Needed: the fitting that joins a robot's upper arm tube to its shoulder housing. z = 0 is the housing's face, positive toward the tube.

- Housing: face 128 mm across, locating bore 97 mm and 6 mm deep. Ten M6 hexagon screws on a 110 mm circle, at 18° and every 36°, with 11 mm washers; head and washer are 5.6 mm high.
- The arm must come off from outside with those screws only loosened. A radial M3 screw at 0°, z = −3, secures the angle.
- Tube: aluminium, 108 mm outside, bored to 103 mm for 31 mm. Its end lies at z = 13. Two 4 mm cross holes at 0° and 180° lie 7 mm from that end.
- A rubber gasket with a 1.5 mm wall is stretched over the screw gap to close it. It grips a diameter of 125 mm next to the housing, and 108 mm from z = 11 to 12.
- Bending of 250 N m that reverses as the arm swings over, 330 at peak.
- Wires pass through a bore of at least 70 mm. No water may enter by the cross holes.
- 3,000 a year.

Loosened screws that stay in place call for keyholes. The 4.5 mm rim has ten, 12 mm wide for the washers and 6.6 mm in the slot; a twist of 10.4° locks them. Behind the rim a 6.5 mm gap takes the heads and a thin spanner.

The reversing moment works on the root between rim and neck. I want a 2 mm radius there, so the neck is turned down to 93.5 mm. The radius then ends at 48.75 mm from the axis, just inside the keyholes at 49. I estimate ±48 MPa at this root, still to be tested.

A 30 mm plug of 102.9 mm is bonded into the tube. Bending loads the bond with about 250,000 / (π × 51.5² × 30) = 1 MPa. Two spring pins back it up in blind holes, with 5.5 mm of metal behind them to keep water out.

The ring is turned from 6061-T6 tube, milled, cross drilled and anodised. Its bore is 80 mm at the narrowest.

The part in build123d (millimetres):

```python
"""Shoulder end ring. Bonded and pinned into a tube's end. The loaded arm, swung over, puts 48 MPa each way on the neck's root"""

import math
from dataclasses import dataclass
from build123d import *

UPPER_ARM = 612
BOND = 0.05
PILOT_PLAY = 0.15
EDGE = 0.5
KEYHOLE = {  # thread: wide end, slot, twist, rim, gap for the spanner, screw length, thread depth, depth of the port's ring
    3: (6.8, 3.4, 8, 2.5, 4.5, 10, 8.2, 10.2),
    4: (8.5, 4.5, 9, 3, 5, 12, 10.2, 12.7),
    6: (12, 6.6, 10, 3.5, 6.5, 16, 14.2, 17.3),
}
COUPLING_SCREWS = 10
SPIGOT = 5
NOTCH = 3.1
COLLAR, PLUG, PLUG_WALL = 2, 30, 4
NECK_RELIEF, NECK_FILLET = 3.5, 2  # an end ring's neck is this much under its pilot, so that the root radius clears the keyholes
TUBE_BORED = 1  # the seats are bored this much over the drawn bore
TUBE_PIN = 4
TUBE_PIN_DEPTH = 8.5
TUBE_PIN_AT = 7


@dataclass(frozen=True)
class Coupling:
    """Ten hexagon screws in a port, and the keyhole rim that twists under their heads. z = 0 is the port's face, +x the alignment screw."""

    port: float
    rim_d: float
    circle: float
    pilot: float
    m: int
    bore: float = 0  # of a tube's end ring
    thicker: float = 0  # added to the rim
    shallower: float = 0  # taken off the threads, where the gear's grease room lies behind them

    def __post_init__(self):
        wide, slot, twist, rim, gap, screw, depth, ring = KEYHOLE[self.m]
        rim += self.thicker
        depth -= self.shallower
        vars(self).update(wide=wide, slot=slot, rim=rim, gap=gap, screw=screw, depth=depth, neck=rim + gap, ring=ring,
                          twist=math.degrees(2 * twist / self.circle), angles=[(k + 0.5) * 360 / COUPLING_SCREWS for k in range(COUPLING_SCREWS)])


SHOULDER_END = Coupling(port=128, rim_d=125, circle=110, pilot=97, m=6, bore=80, thicker=1, shallower=1)
ELBOW_END = Coupling(port=114, rim_d=113, circle=101, pilot=91, m=4, bore=77)


@dataclass(frozen=True)
class Port:
    """A housing's side port: its coupling, how far its face lies from the axis, and its blend into the barrel."""

    coupling: Coupling
    reach: float
    blend: float


SHOULDER_PORT = Port(SHOULDER_END, 87, 11)
ELBOW_PORT = Port(ELBOW_END, 70, 5.5)
UPPER_TUBE = (108, 3, UPPER_ARM - SHOULDER_PORT.reach - ELBOW_PORT.reach)
DOWN = (Align.CENTER, Align.CENTER, Align.MAX)


def polar(r, angle, z=0):
    return (r * math.cos(math.radians(angle)), r * math.sin(math.radians(angle)), z)


def around(count, start=0):
    return [start + k * 360 / count for k in range(count)]


def lands(z, *steps, bore=False, edge=EDGE):
    """An outline of (diameter, z) from z upward through steps of (diameter, up to z), with a lead-in on each corner that stands out."""
    way, points = (-1 if bore else 1), []
    for k, (d, end) in enumerate(steps):
        first, last = (min(edge, 0.3 * way * (d - steps[n][0])) if 0 <= n < len(steps) else edge for n in (k - 1, k + 1))
        points += [(d - 2 * way * first, z), (d, z + first)] if first > 0 else [(d, z)]
        points += [(d, end - last), (d - 2 * way * last, end)] if last > 0 else [(d, end)]
        z = end
    return points


def half_section(outside, inside=None):
    """The sketch that revolves into a round piece."""
    inside = inside or [(0, outside[0][1]), (0, outside[-1][1])]
    with BuildSketch(Plane.XZ) as sketch:
        Polygon(*[(-d / 2, z) for d, z in inside + outside[::-1]], align=None)
    return sketch.sketch


def keyholes(c):
    """The keyholes of a rim, and the notch in its spigot for the alignment screw."""
    with BuildSketch() as sketch:
        for a in c.angles:
            SlotArc(Edge.make_circle(c.circle / 2, start_angle=a, end_angle=a + c.twist), c.slot)
            with Locations(polar(c.circle / 2, a + c.twist)):
                Circle(c.wide / 2)
    extrude(sketch.sketch, c.rim, dir=(0, 0, 1), mode=Mode.SUBTRACT)
    with Locations((c.pilot / 2, 0, -1)):
        Box(2 * PLUG_WALL + 2, NOTCH, SPIGOT, align=DOWN, mode=Mode.SUBTRACT)


def neck_groove(c, relief, radius):
    """The sketch that revolves into the room for the screw heads behind a rim, with the neck's root radii."""
    with BuildSketch(Plane.XZ) as groove:
        with Locations(((relief - c.pilot) / 2, c.rim)):
            Rectangle(c.rim_d - c.pilot, c.gap, align=(Align.MAX, Align.MIN))
        fillet(groove.vertices().group_by(Axis.X)[-1], radius)
    return groove.sketch


def tube_seat(tube):
    return tube[0] - 2 * tube[1] + TUBE_BORED


def tube_pin_seats(tube, z):
    return [Rot(0, 0, a) * Location((tube[0] / 2, 0, z), (0, 90, 0)) for a in around(2)]


def cross_holes(tube, *levels):
    """For the spring pins that clock an end ring in its tube and back up the bond. They end blind in the ring, so no water gets in by a pin's bore."""
    with Locations(*[seat for z in levels for seat in tube_pin_seats(tube, z)]):
        Hole(TUBE_PIN / 2, TUBE_PIN_DEPTH)


def end_ring_outline(c, tube):
    """Before the neck is grooved."""
    (d, wall, _), collar = tube, c.neck + COLLAR
    return (lands(-SPIGOT, (c.pilot - PILOT_PLAY, 0), (c.rim_d, c.rim), (d, collar), (tube_seat(tube) - 2 * BOND, collar + PLUG), edge=0.3),
            lands(-SPIGOT, (c.pilot - 2 * PLUG_WALL, 0), (c.bore, collar + TUBE_PIN_AT + TUBE_PIN), (d - 2 * wall - 5, collar + PLUG), bore=True))


c = SHOULDER_END
tube = UPPER_TUBE

with BuildPart() as ring:
    revolve(half_section(*end_ring_outline(c, tube)), Axis.Z)
    revolve(neck_groove(c, NECK_RELIEF, NECK_FILLET), Axis.Z, mode=Mode.SUBTRACT)
    keyholes(c)
    cross_holes(tube, c.neck + COLLAR + TUBE_PIN_AT)

result = ring.part
```
